Two of these per car, 60,000 a year, seat either an AA cell (up to 14.5 × 50.5 mm) or a 19 g solar unit that tilts 20° each way. Datum: centre of the underside, y along the cell, plus end at +y.

- Below: 7.8 mm holes, 10 mm deep, at y = ±10. Push fit by hand.
- Solar unit: a 14 mm round back, 40 mm long, then a 13.8 mm drum 3.6 mm long at each end; 50.2 mm over its contacts. A fin 1.6 mm thick, 18 mm long and 2.6 mm deep hangs under it, centred at y = -2. It must fit one way round only. Its plate spans y = ±22, 13.4 mm above its axis.
- At y = ±35, from above: sockets with a 4.8 mm shank and 6.2 × 0.5 mm flange, each clamping a contact spring 8 mm wide and 0.3 mm thick. Plug pins reach 12.7 mm down.

Cell or unit snaps in and out by hand.

The holder is a springy bay between two stiff blocks, moulded in one piece of ABS, 88 × 20 × 20 mm.

The bay is 53 mm long. Two saddles at y = -12 and 8 carry the round back and flare so that it can tilt. They leave 18.4 mm for the 18 mm fin, and being off centre they refuse a unit turned round. Two ribs stop the fin at 20°.

Four lips, 3 mm wide, reach 25° over the drums or a cell. Slits of 1.2 mm at both ends free the bay's walls from the blocks, so the lips can spring. I expect them to let go at 8 to 15 N. Windows in the floor let the mould's core form the lips' undersides.

The blocks are hollow from below, which gives the plug pins their depth. Grooves in their tops key the contact springs. Two studs underneath plug into the piece below. The blocks' sides also carry shallow grooves, small windows and pits.

At the slits each block hangs on the floor alone, 19.4 mm wide. A tight stud takes 35 N to pull out. A hand that lifts the holder by the middles of both blocks, 9.35 mm from the slits, bends the floor with 35 × 9.35 = 327 N mm. If the floor were 1.6 mm thick throughout, that would make 327 / (19.4 × 1.6² / 6) = 40 MPa, about where ABS yields. Further in it is worse: the lips' windows leave only 10.8 mm of floor between them, and their far ends are 15.7 mm from the hand. There 35 × 15.7 = 550 N mm would make 550 / (10.8 × 1.6² / 6) = 119 MPa, less whatever the walls take. So a band of floor 12 mm wide, which the windows trim to 10.8 mm, is 3.2 mm thick from each block, across the slit and between the windows, to the nearer saddle. That gives 327 / (12 × 3.2² / 6) = 16 MPa at the slits and 550 / (10.8 × 3.2² / 6) = 30 MPa at the windows, even with no help from the walls. A bevel eases the band's corner with each block. Between the saddles the floor is 1.6 mm thick, to clear the fin; there the bay's walls are unbroken and bend with it. The lips get a little stiffer by it, so their force is to be measured on the first mouldings.

An AA cell goes in either way round, and a reversed cell can be charged and leak. So the bay's floor shows which way is right, with a raised + at y = 16 and a raised − at y = -17, each 5 mm across and 0.3 mm high.

The model, in CadQuery:

```python
"""Holder. An AA bay between two socket blocks; z = 0 is its underside. Its plus end is +Y."""

import cadquery as cq
from math import cos, radians, sin, tan

PITCH = 10  # hole spacing, and the section of every rod
DRAFT = 0.6
SHUT_OFF = 3  # the lean of faces where the mould's halves shut on each other
HOLE = 7.8
LEAD_IN = 0.3
LAND = 1.4
GRIP = 0.08  # interference of pegs, studs and hubs; each yields to it, and goes on and off with 10 to 35 N
INSERT_GRIP = 0.02
PEG = HOLE + GRIP
PEG_BORE = 5.4
STUD_REACH, STUD_OVAL = 6, 0.12  # a stud is this much narrower one way, so that its tube bends in the hole
PLAY = 0.1  # radial clearance round the solar unit's back and drums
HOLDER_LENGTH, HOLDER_WIDTH, HOLDER_HIGH, HOLDER_WALL, HOLDER_ROOF, HOLDER_CORNER = 88, 20, 20, 1.6, 3, 3
HOLDER_BAY, BAY_HIGH, BAY_SLIT = 53, 14.4, 1.2
FLOOR_BAND, FLOOR_BAND_HIGH = 12, 3.2  # the thicker floor that carries a pull on the blocks; the lips' windows trim its sides
MARK, MARK_STROKE, MARK_HIGH, PLUS_Y, MINUS_Y = 5, 1, 0.3, 16, -17  # the cell's poles, raised on that floor
SADDLES = (-12, 8)  # unevenly placed, so that a panel's skeg fits between them one way round only
CLIP_Y, CLIP_WIDTH, CLIP_WRAP, CLIP_RAMP = 22, 3, 25, 1.6  # four lips reach this many degrees over a cell or a panel's drums, and let go at 8 to 15 N
CLIP_MARGIN = 0.15  # a lip's window reaches this far past it
HOLDER_STUD_Y, HOLDER_SOCKET_Y = 10, 35
RAIL_WIDTH, RAIL_GROOVE, RAIL_DEPTH = 10.4, 1, 0.6  # the grooves down the end blocks
WINDOW, WINDOW_Z = 3, 8
PIT, PIT_DEPTH, PIT_Z = 1.2, 0.6, 3  # under each window
CELL_D = 14
CELL_Z = 12
TILT = 20
PANEL_WALL = 1.4
DRUM = 13.8
SKEG = 1.6
SKEG_DEPTH = 2.6
LEAF = 0.3
LEAF_WIDTH = 8
LEAF_TAIL = 3.6
LEAF_SIDE_PLAY, LEAF_RELIEF = 0.1, 0.6  # its groove keys it, and is sunk where it flexes
SOCKET = 4.8
SOCKET_FLANGE = 6.2
SOCKET_FLANGE_HIGH = 0.5
SOCKET_GRIP = 2.5
LEAF_CORNER = 2
LEAF_Z = HOLDER_HIGH - SOCKET_FLANGE_HIGH - LEAF


def turned(*outline):
    """A body of revolution about Z from (radius, height) corners."""
    return cq.Workplane("XZ").polyline(outline).close().revolve(360, (0, 0, 0), (0, 1, 0))


def rounded(width, length, radius):
    """A rectangle with round corners."""
    return cq.Sketch().rect(width, length).vertices().fillet(radius)


def stud(draft=0.0, reach=STUD_REACH):
    """A hollow peg that stands on z = 0 and grips along Y. With draft it has the peg's size where a cross hole's land begins."""
    r, bore, slope = PEG / 2, PEG_BORE / 2, tan(radians(draft))
    sections = []
    for z in (-0.4, reach):
        grow = (PITCH / 2 - LAND - z) * slope
        sections.append(cq.Workplane(origin=(0, 0, z)).ellipse(r + grow, r + grow - STUD_OVAL / 2, 90).val())
    tube = turned((0, -0.4), (r + 1, -0.4), (r + 1, reach - 1.4), (r - 0.4, reach), (bore + 0.07, reach), (bore, 0), (0, 0))
    return cq.Workplane(obj=cq.Solid.makeLoft(sections)).intersect(tube)


def socket_seat():
    """The hole that grips a socket, and above z = 0 the recess for its flange."""
    r, flange = (SOCKET - INSERT_GRIP) / 2, SOCKET_FLANGE / 2 + 0.15
    return turned((0, -SOCKET_GRIP), (r, -SOCKET_GRIP), (r, -LEAD_IN), (r + LEAD_IN, 0), (flange, 0), (flange, SOCKET_FLANGE_HIGH), (0, SOCKET_FLANGE_HIGH))


BLOCK_LENGTH = (HOLDER_LENGTH - HOLDER_BAY) / 2
BLOCK_Y = (HOLDER_BAY + BLOCK_LENGTH) / 2
BLOCKS = [(0, BLOCK_Y), (0, -BLOCK_Y)]
HOLDER_WINDOWS = [cq.Plane((x, y, WINDOW_Z), (0, 0, 1), way) for side in (-1, 1) for x, y, way in (
    (0, side * HOLDER_LENGTH / 2, (0, side, 0)), (HOLDER_WIDTH / 2, side * BLOCK_Y, (1, 0, 0)), (-HOLDER_WIDTH / 2, side * BLOCK_Y, (-1, 0, 0)))]
BAY_WIDTH = HOLDER_WIDTH - 0.6
CLIP_R = DRUM / 2 + PLAY
CLIP_TIP_X, CLIP_TIP_Z = CLIP_R * cos(radians(CLIP_WRAP)), CELL_Z + CLIP_R * sin(radians(CLIP_WRAP))  # across and up


def clip_windows():
    """The room under the four lips, which the core reaches through the floor; its three open sides lean for the shut-off"""
    sections = []
    for z in (0, CLIP_TIP_Z):
        grow = CLIP_MARGIN + (CLIP_TIP_Z - z) * tan(radians(SHUT_OFF))
        inner, outer = CLIP_TIP_X - grow, BAY_WIDTH / 2 - PANEL_WALL + CLIP_MARGIN - z * tan(radians(DRAFT))
        plane = cq.Workplane(origin=((inner + outer) / 2, CLIP_Y, z))
        sections.append(plane.rect(outer - inner, CLIP_WIDTH + 2 * grow).val())
    room = cq.Workplane(obj=cq.Solid.makeLoft(sections, True))
    return room.mirror("YZ", union=True).mirror("XZ", union=True)


def block_rooms():
    """The end blocks are hollow from below, with round inside corners"""
    return (
        cq.Workplane()
        .pushPoints(BLOCKS)
        .placeSketch(rounded(HOLDER_WIDTH - 2 * HOLDER_WALL, BLOCK_LENGTH - 2 * HOLDER_WALL, HOLDER_CORNER - HOLDER_WALL))
        .extrude(HOLDER_HIGH - HOLDER_ROOF, taper=DRAFT)
        .faces(">Z").edges().fillet(HOLDER_WALL / 2)
    )


def bay_room():
    """The cell's bay between its walls and saddles, with round inside corners"""
    floor, high = cq.Workplane(origin=(0, 0, HOLDER_WALL)), BAY_HIGH - HOLDER_WALL
    slit_y = (HOLDER_BAY - BAY_SLIT) / 2
    slits = (  # they free the walls' ends, so that the lips spring
        floor.pushPoints([(0, -slit_y), (0, slit_y)])
        .rect(HOLDER_WIDTH + 1, BAY_SLIT)
        .extrude(high, taper=-DRAFT)
        .faces("<Z").edges("|X").fillet(BAY_SLIT / 2 - 0.05)
    )
    plan = (
        cq.Sketch()
        .rect(BAY_WIDTH - 2 * PANEL_WALL - 0.3, HOLDER_BAY - BAY_SLIT)
        .push([(0, y) for y in SADDLES])
        .rect(HOLDER_WIDTH, HOLDER_WALL, mode="s")
        .reset()
        .vertices("not (<Y or >Y)")
        .fillet(HOLDER_WALL / 2)
    )
    room = (
        cq.Workplane(origin=(0, 0, HOLDER_WALL))
        .placeSketch(plan)
        .extrude(high, taper=-DRAFT)
        .faces("<Z").edges("not (<Y or >Y)").fillet(PANEL_WALL / 2)
    )
    return room.union(slits)


groove = LEAF_WIDTH + 2 * LEAF_SIDE_PLAY
part = (
    cq.Workplane()
    .rect(BAY_WIDTH, HOLDER_BAY + 2 * HOLDER_CORNER)
    .extrude(BAY_HIGH, taper=DRAFT)
    .pushPoints(BLOCKS)
    .placeSketch(rounded(HOLDER_WIDTH, BLOCK_LENGTH, HOLDER_CORNER))
    .extrude(HOLDER_HIGH, taper=DRAFT)
)

# the rail grooves widen upwards and keep sharp corners
rails = []
for side in (-1, 1):
    for rail in (-RAIL_WIDTH / 2, RAIL_WIDTH / 2):
        rails.append((rail, side * HOLDER_LENGTH / 2, RAIL_GROOVE, 2 * RAIL_DEPTH))
        for x in (-HOLDER_WIDTH / 2, HOLDER_WIDTH / 2):
            rails.append((x, side * BLOCK_Y + rail, 2 * RAIL_DEPTH, RAIL_GROOVE))
widening = 2 * HOLDER_HIGH * tan(radians(DRAFT))
for x, y, width, length in rails:
    part = part.cut(
        cq.Workplane(origin=(x, y, 0))
        .rect(width, length)
        .workplane(offset=HOLDER_HIGH)
        .rect(width + widening, length + widening)
        .loft(ruled=True)
    )
part = part.cut(block_rooms()).cut(bay_room())

# the two saddles carry the keel and flare to let it tilt
r, lean = CELL_D / 2 + PLAY, radians(TILT)
x, z = r * cos(lean), CELL_Z - r * sin(lean)
mouth = x + (BAY_HIGH - z) * tan(lean)
part = part.cut(
    cq.Workplane("XZ")
    .moveTo(-x, z)
    .threePointArc((0, CELL_Z - r), (x, z))
    .lineTo(mouth, BAY_HIGH)
    .lineTo(-mouth, BAY_HIGH)
    .close()
    .extrude(CLIP_Y, both=True)
)

# two ribs stop the skeg at full tilt
corner = SKEG / 2 * cos(lean) + (CELL_D / 2 + SKEG_DEPTH) * sin(lean)
part = part.union(
    cq.Workplane(origin=(0, sum(SADDLES) / 2, HOLDER_WALL))
    .rarray(2 * corner + PANEL_WALL, 1, 2, 1)
    .rect(PANEL_WALL, SADDLES[1] - SADDLES[0])
    .extrude(SKEG_DEPTH)
)

# a band of thicker floor from each block to the nearer saddle, with a bevel up the block's wall
for side, saddle in zip((-1, 1), SADDLES):
    foot, end = side * (HOLDER_BAY - BAY_SLIT) / 2, side * (HOLDER_BAY + HOLDER_WALL) / 2
    corners = [(saddle, 0), (end, 0), (end, FLOOR_BAND_HIGH + abs(end - foot)), (foot, FLOOR_BAND_HIGH), (saddle, FLOOR_BAND_HIGH)]
    part = part.union(cq.Workplane("YZ").polyline(corners).close().extrude(FLOOR_BAND / 2, both=True))

# a plus and a minus show which way round a cell goes
part = part.union(
    cq.Workplane(origin=(0, 0, FLOOR_BAND_HIGH))
    .pushPoints([(0, PLUS_Y), (0, MINUS_Y)])
    .rect(MARK_STROKE, MARK)
    .extrude(MARK_HIGH)
    .pushPoints([(0, PLUS_Y)])
    .rect(MARK, MARK_STROKE)
    .extrude(MARK_HIGH)
)
part = part.cut(clip_windows())

# the lips
wall, top = BAY_WIDTH / 2 - 0.25, CLIP_TIP_Z + 0.2 + CLIP_RAMP
half_wrap = radians(CLIP_WRAP / 2)
lips = (
    cq.Workplane("XZ", origin=(0, CLIP_Y + CLIP_WIDTH / 2, 0))
    .moveTo(CLIP_R, CELL_Z)
    .threePointArc((CLIP_R * cos(half_wrap), CELL_Z + CLIP_R * sin(half_wrap)), (CLIP_TIP_X, CLIP_TIP_Z))
    .lineTo(CLIP_TIP_X, top - CLIP_RAMP)
    .lineTo(CLIP_TIP_X + 1, top)
    .lineTo(wall, top)
    .lineTo(wall, CELL_Z)
    .close()
    .extrude(CLIP_WIDTH)
    .mirror("YZ", union=True)
    .mirror("XZ", union=True)
)
part = part.union(lips)

# a groove for each contact leaf
part = part.cut(
    cq.Workplane(origin=(0, 0, LEAF_Z))
    .placeSketch(rounded(groove, 2 * (HOLDER_SOCKET_Y + LEAF_TAIL + LEAD_IN), LEAF_CORNER))
    .extrude(HOLDER_HIGH - LEAF_Z, taper=-2)
)
part = part.cut(
    cq.Workplane(origin=(0, 0, LEAF_Z))
    .rect(groove, 2 * HOLDER_SOCKET_Y - SOCKET_FLANGE - 0.6)
    .extrude(-LEAF_RELIEF)
)
for y in (HOLDER_SOCKET_Y, -HOLDER_SOCKET_Y):
    part = part.cut(socket_seat().translate((0, y, LEAF_Z)))

for window in HOLDER_WINDOWS:
    part = part.cut(cq.Workplane(window).box(WINDOW, WINDOW, 2 * HOLDER_WALL + 1))
    part = part.cut(cq.Workplane(window).moveTo(PIT_Z - WINDOW_Z, 0).circle(PIT / 2).extrude(PIT_DEPTH, both=True))

for y in (HOLDER_STUD_Y, -HOLDER_STUD_Y):
    part = part.union(stud(DRAFT).rotate((0, 0, 0), (1, 0, 0), 180).translate((0, y, 0)))

result = part
```
